Needed: the fitting that joins a drone's carbon arm tube to its folding hinge and carries half of the latch. 120,000 a year, outdoors. Datum: x along the tube's axis, y toward the latch, z parallel to the hinge pin; mm.

- Tube, 50 diameter, 47 bore; its end lies at x 20.
- Hinge axis at (0, −38). Two bushes, 13 diameter with 1.5 flanges, turn between cheeks 66 apart.
- Fixed catch pin, 8 diameter, at (32, 38). The arm stops against it through an adjustable M6 set screw.
- Latch lever on a 5 pin at (76, 38); its cheeks stand 31 apart. Its hook, 24 wide, reaches back to the catch pin.
- Leads and a hose enter the tube through a rubber disc, 46 diameter, at x 11.
- The arm's tip at x 750 lifts with 380 N.

Three axes and a tube socket have to sit in one stiff piece, so I cast it in aluminium A380 and machine only the socket, knuckle, slit and holes.

The tube is bonded into a socket 62 mm long. At its middle the moment is 380 × 0.699 = 266 N m, which presses the bond with 6M/(dL²) = 8.3 MPa. The bore is 50.2 mm, for 0.1 mm of glue all round. A 2 mm saw slit and an M5 pinch screw close the mouth on the tube.

The knuckle is faced to 62.8 mm. Two 1.5 mm flanges bring it to 65.8, with 0.2 mm of play between the cheeks. Ribs tie it to the socket.

On the other side stands a stop block with the M6 thread. The lever's lug is 30 mm wide, to fit between cheeks 31 apart. A 6.5 mm hole through the lug lets the set screw and its key in. The lever's pin crosses this hole, so the screw is adjusted before the pin goes in.

CAD program (CadQuery, mm):

```python
"""Arm root."""

import math
import cadquery as cq

TUBE_D = 50
TUBE_START = 20
BOND = 0.2  # play of a bonded seat
HINGE_AT = (0, -38)
BUSH_D = 13
CATCH_AT, CATCH_D = (32, 38), 8
LEVER_AT = (76, 38)
LATCH_PIN_D = 5
ROOT_D, ROOT_LENGTH, KNUCKLE = 58, 82, 62.8
PINCH_AT, SLIT_SAW, SLIT_AT = (68, -35), 63, (74, -51)
LINK_WIDTH = 24
CLEAR = {3: 3.4, 4: 4.5, 5: 5.5, 6: 6.6, 8: 8.4}  # ISO 273


def outline(points, r=0):
    """A polygon with corners of radius r; a third number gives a corner its own."""
    corners = []
    for k, point in enumerate(points):
        p, radius = cq.Vector(*point[:2]), point[2] if len(point) > 2 else r
        a, b = ((cq.Vector(*points[i % len(points)][:2]) - p).normalized() for i in (k - 1, k + 1))
        half = a.getAngle(b) / 2
        if radius:
            reach = radius / math.tan(half)
            middle = p + (a + b).normalized() * (radius * (1 / math.sin(half) - 1))
            corner = [p + a * reach, middle, p + b * reach]
        else:
            corner = [p]
        corners.append([(v.x, v.y) for v in corner])
    wire = cq.Workplane("XY").moveTo(*corners[-1][-1])
    for corner in corners:
        wire = wire.lineTo(*corner[0])
        if len(corner) > 1:
            wire = wire.threePointArc(*corner[1:])
    return wire.close()


def turned(profile):
    """Revolves a profile of (x, radius) about the tube's axis."""
    return cq.Workplane("XY").polyline(profile).close().revolve(360, (0, 0), (1, 0))


ROOT_SLIT, GROMMET_D = 2, 46
STOP_FACE = CATCH_AT[0] + CATCH_D / 2 + 0.6  # a set screw stands out of it, and sets the latch's pull


def arm_root_casting():
    """The tube's socket, with the hinge knuckle on one side, and the stop block and the lever's lug on the other."""
    r, (hx, hy), (lx, ly), (px, py) = ROOT_D / 2, HINGE_AT, LEVER_AT, PINCH_AT
    stop = STOP_FACE
    socket = turned([(0, 0), (0, r - 2), (2, r), (ROOT_LENGTH - 2, r), (ROOT_LENGTH, r - 1), (ROOT_LENGTH, 0)])
    knuckle = cq.Workplane("XY").moveTo(hx, hy).circle(24 / 2).extrude(KNUCKLE / 2, both=True, taper=1.5)
    web = outline([(hx + 1, hy), (hx + 1, -8), (hx + 8, -8), (hx + 8, hy)], 1.5).extrude(30.5, both=True, taper=1.5)
    brace = outline([(hx + 7.4, hy - 8.2), (46, -10), (36, -10), (hx + 3, hy - 3)], 1).extrude(30.5, both=True, taper=1.5)
    stop_block = outline([(stop, 20), (stop, 45, 1), (stop + 5.9, 45, 2.5), (stop + 9.5, 20)]).extrude(LINK_WIDTH / 2, both=True, taper=1)
    lever_lug = outline([(lx - 2.6, 20), (lx - 6, ly + 5.3, 5), (lx + 6, ly + 5.3, 5), (lx + 2.6, 20)]).extrude(15, both=True, taper=1)
    pinch_lug = outline([(px - 6, -22), (px - 6, py - 6, 5.8), (px + 6, py - 6, 5.8), (px + 6, -22)]).extrude(8, both=True, taper=2)
    core = turned([(-1, 0), (-1, GROMMET_D / 2 - 0.3), (TUBE_START + 0.6, GROMMET_D / 2 + 0.1), (TUBE_START + 0.6, 0)])
    return (
        socket.union(knuckle)
        .union(web)
        .union(brace)
        .union(stop_block)
        .union(lever_lug)
        .union(pinch_lug)
        .cut(core)
    )


bore = (TUBE_D + BOND) / 2
root = arm_root_casting().cut(
    turned([(TUBE_START, 0), (TUBE_START, bore), (ROOT_LENGTH - 0.8, bore), (ROOT_LENGTH, bore + 0.8), (ROOT_LENGTH, 0)])
)

# hinge bore, chamfered at both ends
root = root.cut(cq.Workplane("XY", origin=(*HINGE_AT, 0)).cylinder(2 * KNUCKLE, BUSH_D / 2))
root = root.faces("<Z or >Z").edges(cq.selectors.RadiusNthSelector(0)).chamfer(0.5)

root = root.cut(cq.Workplane("XY", origin=(*SLIT_AT, 0)).cylinder(ROOT_SLIT, SLIT_SAW / 2))

# threads at the major diameter
root = (
    root.cut(cq.Workplane("YZ", origin=(STOP_FACE + 4, CATCH_AT[1], 0)).cylinder(12, 6 / 2))
    # the set screw and its driver pass the lever's lug
    .cut(cq.Workplane("YZ", origin=(LEVER_AT[0], CATCH_AT[1], 0)).cylinder(14, 6.5 / 2))
    .cut(cq.Workplane("XY", origin=(*LEVER_AT, 0)).cylinder(33, (LATCH_PIN_D - 0.02) / 2))
    # pinch screw: clearance above the slit, thread below
    .cut(cq.Workplane("XY", origin=(*PINCH_AT, 0)).circle(CLEAR[5] / 2).extrude(9))
    .cut(cq.Workplane("XY", origin=(*PINCH_AT, 0)).circle(5 / 2).extrude(-9))
)

result = root
```
